A pallet stacker needs two forks that drop over its wheeled legs, so that they reach under a pallet on the floor. Datum: carriage face x = 0, fork centre line, fork's lower edge z = 0 when down.

- Load: 4,905 N per fork, centred at x = 600.
- Pallet lane: 350 wide. Fork top at z = 60.
- The leg inside is 136 wide, its top at z = 46.
- Load wheels, 80 diameter and 70 wide, stand at x = 686 and 794, their tops at z = 54.
- Two bars, 8 × 20 × 420, stiffen the heel from inside at z 0 to 20, their inner faces 74 from the centre line. A sensor tube of 8 mm lies above one of them.
- A separate nose, 180 wide, takes over at x = 1,060.
- 800 a year, without special tools.

The leg has to fit inside, so the fork is an inverted channel. I laser-cut 8 mm S355 and bend it twice, which needs only standard press-brake tools, then weld it to the carriage.

Outside it is 180 × 60 mm. Inside it is 164 mm wide, so the stiffening bars fit against the flanges and still clear the leg by 6 mm. The top sheet's underside is at z = 52, 6 mm over the leg.

The wheels reach z = 54, higher than that underside. A window of 188 × 78 mm, centred on x = 740, lets them show through.

At the heel, 4,905 N × 600 mm = 2.94 kN·m. With the bars, the section gives about 120 MPa at the flanges' lower edges. At the window the moment of an evenly spread load has fallen to 0.63 kN·m, and the stress is under 50 MPa.

The bends have an 18 mm inside radius.

The part in CadQuery (millimetres):

```python
"""Fork."""

import cadquery as cq

BOGIE_X = 740
BOGIE_HALF = 54
LOAD_D = 80
LOAD_W = 70
FORK_L, FORK_W, FORK_H, FORK_T, FORK_R = 1180, 180, 60, 8, 18
NOSE_L = 120


def make_fork():
    length = FORK_L - NOSE_L
    channel = (
        cq.Workplane("XY")
        .box(length, FORK_W - 2 * FORK_T, FORK_H - FORK_T, centered=(False, True, False))
        .edges("|X and >Z")
        .fillet(FORK_R)
    )
    window = (
        cq.Workplane("XY", origin=(BOGIE_X, 0, FORK_H - FORK_T))
        .rect(2 * BOGIE_HALF + LOAD_D, LOAD_W + 8)  # the load wheels show here when the fork is down
        .extrude(FORK_T)
        .edges("|Z")
        .fillet(12)
    )
    return (
        cq.Workplane("XY")
        .box(length, FORK_W, FORK_H, centered=(False, True, False))
        .edges("|X and >Z")
        .fillet(FORK_R + FORK_T)
        .cut(channel)
        .cut(window)
    )


result = make_fork()
```
